Suction for a robot vacuum cleaner comes from a small motor with its shaft pointing up into a spiral housing. Design the wheel that moves the air. Heights in mm from the motor's mounting face.

- Shaft: 2 diameter, knurled, tip at 8.5. The wheel must stay on it by itself.
- Housing floor at 1.5, cover at 10.5. The spiral leaves 27.8 of radius at its narrowest.
- On the floor, two screw heads reach up to 3.1, within 10.5 of the axis.
- Air enters from above through an opening 26 across, and leaves at the rim. Seen from above, the wheel turns anticlockwise.
- Aim: 2.2 l/s at 10,000 rpm, with 1.5 mN m from the motor.
- Some fine dust passes the filter.
- 30,000 a year.

Air that enters at the middle and leaves at the rim calls for a centrifugal wheel. At 52 mm across its tips run at 27 m/s, and nearly 2 mm remain to the spiral at its narrowest. Nine blades start just outside the inlet's edge and curve backward, which keeps the torque in check for a small motor. Whether the flow is reached is to be tested.

The back plate is 1.2 mm thick and runs 0.7 mm over the floor; the blades end 0.7 mm under the cover. Towards the middle the plate rises to 3.7 mm, and so clears the screw heads by 0.6 mm.

The bore is 1.92 mm, pressed on the knurl. It is blind, so the shaft's tip sets the wheel's height at assembly. That press stretches the slim hub by some 4 %, for good. ABS would crack there in time, so I mould the wheel in PA6. Open blades on one plate draw from a simple two-part mould.

The part in CadQuery (millimetres):

```python
"""Impeller. Heights here run from the ground under the robot; the motor's mounting face is at FAN_LOW, 26.5."""

from math import cos, degrees, radians, sin, tan
import cadquery as cq


def polar(r, angle):
    """A place at that angle from the front (-y) toward +x."""
    return r * sin(radians(angle)), -r * cos(radians(angle))


DRAFT = 1
LEAD = 0.3
GRIP = 0.08
MOTOR_SHAFT = 2
MOTOR_TIP = 8.5
FAN_LOW = 26.5
FAN_FLOOR = 28
FAN_TOP = 37
IMPELLER_R = 26
BLADES = 9
BLADE_WALL = 1.4


def turned(profile):
    """Revolves (r, z) corners about the upright axis."""
    return cq.Workplane("XZ").polyline(profile).close().revolve(360, (0, 0, 0), (0, 1, 0))


def lean(length, draft=DRAFT):
    return abs(length) * tan(radians(draft))


low, high, raised = FAN_FLOOR + 0.7, FAN_TOP - 0.7, FAN_FLOOR + 2.2

curve = cq.Edge.makeThreePointArc(
    cq.Vector(*polar(13.8, 90)), cq.Vector(*polar(19, 74)), cq.Vector(*polar(IMPELLER_R - 1, 50))
)


def upright(p, d):
    """A workplane across the blade at p, facing along d, with its y axis up."""
    return cq.Workplane(cq.Plane((p.x, p.y, low + 0.5), (-d.y, d.x, 0), (d.x, d.y, 0)))


height = high - low - 0.5
foot = BLADE_WALL / 2
crest = foot - lean(height)
inner = upright(curve.positionAt(0), curve.tangentAt(0))
outer = upright(curve.positionAt(1), curve.tangentAt(1) * -1)

# the drafted wall runs from the outer end to the inner one, and half a cone rounds each end
bend = curve.radius()
blade = (
    outer.polyline([(-foot, 0), (foot, 0), (crest, height), (-crest, height)])
    .close()
    .revolve(degrees(curve.Length() / bend), (bend, 0, 0), (bend, 1, 0))
)
for end in (inner, outer):
    blade = blade.union(
        end.polyline([(0, 0), (foot, 0), (crest, height), (0, height)])
        .close()
        .revolve(180, (0, 0, 0), (0, 1, 0), combine=False)
    )

impeller = turned([
    (0, raised), (10.8, raised), (12.3, low), (IMPELLER_R, low), (IMPELLER_R - 0.05, low + 1.2), (12.8, low + 1.2), (11.3, raised + 1.2),
    (2.4, raised + 1.2), (2.3, high), (0, high),
])
for i in range(BLADES):
    impeller = impeller.union(blade.rotate((0, 0, 0), (0, 0, 1), i * 360 / BLADES))

bore_r = (MOTOR_SHAFT - GRIP) / 2
shaft_end = FAN_LOW + MOTOR_TIP  # its floor stops on the shaft's tip
impeller = impeller.cut(turned([
    (0, raised), (bore_r + LEAD, raised), (bore_r, raised + LEAD), (bore_r, shaft_end), (0, shaft_end),
]))

result = impeller
```
